Two of a robot's joints are stopped at both ends of travel by urethane buffers. We need the piece that carries one pair of buffers on the iron arm.

1. It stands on a machined pad, 84 mm along the direction of travel and 52 mm across.
2. A buffer is 36 mm thick, 42 wide and 38 high, and is held by one M8 screw through its middle.
3. The lugs on the neighbouring link meet the buffers' outer faces 71 mm to either side of the pad's middle. The buffers' centres lie 24 mm above the pad.
4. At the shorter radius, 206 mm, the drive's peak of 12,250 N m pushes with 60 kN, from either side. There the lugs cover a buffer only from 12 mm above the pad on one side, and from 16 mm on the other, up to its top.
5. It must not shift under repeated blows, and must come off for repair.

Volume: 600 a year.

The length follows from the buffers: 2 × (71 − 36) = 70 mm. A section 50 wide and 45 high backs a whole buffer, which covers 42 by 38.

Screws alone would hold 60 kN only by friction, and a blow could shift them. Two 16 mm dowels, 42 mm apart, take it in shear: 60,000 / (2 × 201) = 149 MPa. Two M12 screws in the middle only hold the block down. The push acts at most 29.5 mm up, midway between the lug's lower edge at 16 mm and the buffer's top at 43. It tips the block with 1,770 N m, which over the 35 mm to its edge lifts with 51 kN, well within the preload of two class 12.9 screws. Their heads are sunk 13 mm.

The M8 threads for the buffers are 18 mm deep from each end and so stop short of the M12 holes. The dowel holes are 15 deep and leave 5 mm under those threads.

It is milled from C45 flat bar: a plain block with holes from the top, the bottom and both ends.

CAD program (build123d, mm):

```python
"""Stop block."""

import math
from typing import NamedTuple
from build123d import *

PITCH = {3: 0.5, 4: 0.7, 5: 0.8, 6: 1, 8: 1.25, 10: 1.5, 12: 1.75, 16: 2, 20: 2.5}
CLEARANCE = {3: 3.4, 4: 4.5, 5: 5.5, 6: 6.6, 8: 9, 10: 11, 12: 13.5, 16: 17.5, 20: 22}
COUNTERBORE = {5: 10, 6: 11, 8: 15, 10: 18, 12: 20, 16: 26}
SPOT_FACE, SPOT_RUN_OUT = 2, 4  # depth of a screw's seat in a cast face, and how far above that face it is cleared
X, Y, Z = Vector(1, 0, 0), Vector(0, 1, 0), Vector(0, 0, 1)
OVER = Rot(180, 0, 0)


def facing(way, *origin, x_dir=None):
    """A place whose z points along way."""
    return Location(Plane(origin, x_dir or (Y if abs(way.X) > 0.9 else X), way))


def outline(corners):
    """A face in XY from corners (u, v) or (u, v, radius); a negative radius is the leg of a chamfer."""
    spots, stops, edges = [Vector(c[0], c[1]) for c in corners], [], []
    for k, corner in enumerate(corners):
        at = spots[k]
        back, on = (spots[k - 1] - at).normalized(), (spots[(k + 1) % len(spots)] - at).normalized()
        radius, half = corner[2] if len(corner) > 2 else 0, math.radians(back.get_angle(on)) / 2
        leg = radius / math.tan(half) if radius > 0 else -radius
        crown = [at + (back + on).normalized() * (radius / math.sin(half) - radius)] if radius > 0 else []
        stops.append((at + back * leg, *crown, at + on * leg) if radius else (at,))
    for k, stop in enumerate(stops):
        if len(stop) > 1:
            edges.append(Edge.make_three_point_arc(*stop) if len(stop) == 3 else Edge.make_line(*stop))
        if (stop[-1] - stops[(k + 1) % len(stops)][0]).length > 1e-6:
            edges.append(Edge.make_line(stop[-1], stops[(k + 1) % len(stops)][0]))
    return Face(Wire(edges))


def oblong(u0, u1, v0, v1, radius=0):
    return [(u0, v0, radius), (u1, v0, radius), (u1, v1, radius), (u0, v1, radius)]


def prism(axis, corners, start, end, edge=0):
    """An outline drawn out along "x" (corners are y, z), "y" (x, z) or "z" (x, y); edge rounds both its rims."""
    plane, way = {"x": (Plane.YZ, X), "y": (Plane.XZ, Y), "z": (Plane.XY, Z)}[axis]
    solid = Solid.extrude(outline(corners).moved(Pos(way * start) * Location(plane)), way * (end - start))
    rims = [e for e in solid.edges() if abs((e.position_at(0) - e.position_at(1)).dot(way)) < 1e-6]
    return solid.fillet(edge, rims) if edge else solid


def pad(axis, corners, start, end, edge=0, at=Location()):
    add(prism(axis, corners, start, end, edge).moved(at))


def rod(d, start, end, at=Location()):
    return Solid.make_cylinder(d / 2, abs(end - start)).moved(at * Pos(0, 0, min(start, end)))


class Hole(NamedTuple):
    """A hole that goes down the z of its place. kind: drill, flat (a flat floor), ream or tap."""
    place: Location
    d: float
    depth: float
    kind: str = "drill"
    through: bool = True
    pitch: float = 0


class Screws(NamedTuple):
    """A set of screws: the places under their heads, and how much they clamp, with the washer's thickness if they have one."""
    d: int
    length: int
    grip: float
    places: list
    washer: float = 0

    @property
    def name(self):
        return f"Screw M{self.d}x{self.length}"

    def at(self, frame):
        return self._replace(places=[frame * p for p in self.places])

    def clear(self):
        return [Hole(p, CLEARANCE[self.d], self.grip) for p in self.places]

    def sunk(self, depth, d=0):
        return [Hole(p * Pos(0, 0, depth), d or COUNTERBORE[self.d], depth, "flat", False) for p in self.places] + self.clear()

    def spotted(self, d):
        depth = SPOT_FACE + SPOT_RUN_OUT
        return [Hole(p * Pos(0, 0, depth - self.washer), d, depth, "flat", False) for p in self.places] + self.clear()

    def tapped(self, through=0):
        depth = through or math.ceil(self.length - self.grip + 3.5 * PITCH[self.d])
        return [Hole(p * Pos(0, 0, -self.grip), self.d, depth, "tap", bool(through), PITCH[self.d]) for p in self.places]


def drill(holes):
    for kind in ("flat", "drill", "tap", "ream"):
        if cutters := [rod(h.d, -h.depth - 0.2 * h.through, 0.2, h.place) for h in holes if h.kind == kind]:
            add(cutters, mode=Mode.SUBTRACT)


DOWEL = (8, 20)  # ISO 2338: diameter, length; the default below, not used on this block
STOP_DOWEL = (16, 30)  # ISO 2338: two take the blow on each end stop


def dowel_hole(place, mate=True, size=DOWEL):
    """The hole for a dowel that stands at place: in the piece that it is pressed into, or in what that mates with."""
    return [Hole(place * OVER, size[0] + 0.02, size[1] / 2 + 2, "ream", False) if mate else Hole(place, size[0], size[1] / 2, "ream", False)]


def stop_dowel_holes(frame, places, mate=True):
    """The same for a stop that stands on z = 0 of a frame."""
    return [hole for place in places for hole in dowel_hole(frame * place * OVER, mate, STOP_DOWEL)]


STOP_BLOCK, BUFFER = (70, 50, 45), (36, 42, 38)  # along the arc, radial, high
STOP_SCREWS = Screws(12, 50, 32, [Pos(0, y, 32) for y in (-11.5, 11.5)])
STOP_DOWELS = [Pos(x, 0) for x in (-21, 21)]
BUFFER_PLACES = [facing(side * X, side * STOP_BLOCK[0] / 2, 0, STOP_BLOCK[2] - BUFFER[2] / 2 - 2) for side in (-1, 1)]
BUFFER_SCREWS = Screws(8, 25, 12, [p * Pos(0, 0, 12) for p in BUFFER_PLACES])
STOP_BLOCK_HOLES = [*STOP_SCREWS.sunk(STOP_BLOCK[2] - STOP_SCREWS.grip), *BUFFER_SCREWS.tapped(), *stop_dowel_holes(Location(), STOP_DOWELS, False)]

with BuildPart() as block:
    pad("z", oblong(-STOP_BLOCK[0] / 2, STOP_BLOCK[0] / 2, -STOP_BLOCK[1] / 2, STOP_BLOCK[1] / 2, 3), 0, STOP_BLOCK[2])
    drill(STOP_BLOCK_HOLES)

result = block.part
```
